- Turns the drive bolt of a filament feeder and multiplies a small motor's torque by about 3.3.
- Pinion: 13 teeth, module 1.5, herringbone at 30°, pressure angle 20°, profile shift +0.25, 14 mm wide. Seen from the bolt's head, the V of its teeth points anticlockwise. Centres 42 mm apart.
- Bolt: M8, with a hexagon head 13 mm across flats and 5.3 high. The wheel sits under the head, against a 16 mm washer.
- Along the axis from that washer: head's underside at 7.7 mm, pinion's middle at 6.5 mm.
- Motor torque 0.36 N·m at most, often reversed; slow turning.
- It rides on the moving carriage, so weight counts.
- 200 a year.

Centres of 42 mm at module 1.5 make 56 teeth in all, so the wheel has 43, a ratio of 3.31. Its profile shift is −0.25, which balances the pinion's and keeps the centres standard. The herringbone teeth cancel their own side thrust, and their 30° slope prints without support.

At stall a tooth carries 0.36 N·m / 9.75 mm = 37 N. Over 13 mm of width that is about 5 MPa at the root, so printed ABS is enough.

The bolt's head drops into a hexagon pocket, flush with the face, and drives by shape in both directions.

To save weight, the front is dished to a 6 mm web between a 20 mm hub and a rim with 3 mm under the teeth. Fifteen round holes of three sizes lighten the web, and blends of 2 and 5 mm lead into hub and rim. The wheel is printed web down.

The part in build123d (millimetres):

```python
"""Gear wheel, about the middle of its width: the washer bears on the face at z = -6.5, and the bolt's head goes in from +z."""

from math import acos, cos, degrees, pi, radians, sin, tan
from build123d import *

RIGHT = (1, 0, 0)
BACK = (0, 1, 0)
UP = (0, 0, 1)
DOWN = (0, 0, -1)
SIDES = (1, -1)
ROD_D = 8
NUT_FLATS = {3: 5.5, 4: 7, 8: 13}
M8_HEAD_H = 5.3
TRAP_PLAY = 0.3
MODULE = 1.5
WHEEL_TEETH = 43
PROFILE_SHIFT = 0.25
PRESSURE_ANGLE = 20
HELIX_ANGLE = 30
BACKLASH = 0.3
WHEEL_W, WHEEL_WEB, WHEEL_RIM_D, WHEEL_HUB_D, WHEEL_BLENDS = 13, 6, 54, 20, (2, 5)  # blends at hub and rim
WHEEL_HOLES = [(9.5, 20.5, 21), (6, 22.5, 57), (3.5, 14, 57)]  # diameter, radius, first angle; five of each


def seat(at, axis=UP, turn=0):
    """A place at a point, with its z along axis."""
    return Plane(at, x_dir=BACK if axis[0] else RIGHT, z_dir=axis).location * Rot(0, 0, turn)


def hexagon(at, axis, flats, depth, turn=0, mode=Mode.SUBTRACT):
    with BuildSketch(Plane(seat(at, axis, turn))) as outline:
        RegularPolygon(flats / 2, 6, major_radius=False)
    extrude(outline.sketch, amount=depth, mode=mode)


def herringbone(teeth, shift, width, hand):
    """A disc with involute double-helical teeth about its middle plane, with a tooth along x."""
    pitch_r, alpha = MODULE * teeth / 2, radians(PRESSURE_ANGLE)
    base_r, root_r, tip_r = pitch_r * cos(alpha), pitch_r + MODULE * (shift - 1.25), pitch_r + MODULE * (shift + 0.9)
    involute = lambda r: tan(acos(base_r / r)) - acos(base_r / r) if r > base_r else 0
    half = lambda r: (MODULE * (pi / 2 + 2 * shift * tan(alpha)) - BACKLASH / 2) / (2 * pitch_r) + involute(pitch_r) - involute(r)
    radii = [root_r + (tip_r - root_r) * k / 3 for k in range(4)]
    point = lambda r, a: (r * cos(a), r * sin(a))
    with BuildSketch(mode=Mode.PRIVATE) as outline:
        with BuildLine():
            for k in range(teeth):
                a, step = 2 * pi * k / teeth, 2 * pi / teeth
                Spline([point(r, a - half(r)) for r in radii])
                Line(point(tip_r, a - half(tip_r)), point(tip_r, a + half(tip_r)))
                Spline([point(r, a + half(r)) for r in radii[::-1]])
                Line(point(root_r, a + half(root_r)), point(root_r, a + step - half(root_r)))
        make_face()
    twist = hand * degrees(width / 2 * tan(radians(HELIX_ANGLE)) / pitch_r)
    for side in SIDES:
        loft([Pos(0, 0, side * width / 2 * k / 3) * Rot(0, 0, twist * k / 3) * outline.face() for k in range(4)])


face, web, hub, rim = WHEEL_W / 2, WHEEL_WEB - WHEEL_W / 2, WHEEL_HUB_D / 2, WHEEL_RIM_D / 2
with BuildPart() as wheel:
    herringbone(WHEEL_TEETH, -PROFILE_SHIFT, WHEEL_W, 1)
    with BuildSketch(Plane.XZ) as dish:
        Polygon((hub, web), (rim, web), (rim, face - 1), (rim + 1, face), (hub - 1, face), (hub, face - 1), align=None)
        for corner, blend in zip(dish.vertices().group_by(Axis.Y)[0].sort_by(Axis.X), WHEEL_BLENDS):
            fillet(dish.vertices().sort_by_distance(corner)[0], blend)
    revolve(axis=Axis.Z, mode=Mode.SUBTRACT)
    with BuildSketch():
        Circle(ROD_D / 2 + 0.05)
        for d, radius, first in WHEEL_HOLES:
            with PolarLocations(radius, 5, first):
                Circle(d / 2)
    extrude(amount=face, both=True, mode=Mode.SUBTRACT)
    hexagon((0, 0, face), DOWN, NUT_FLATS[8] + TRAP_PLAY, M8_HEAD_H, 30)

result = wheel.part
```
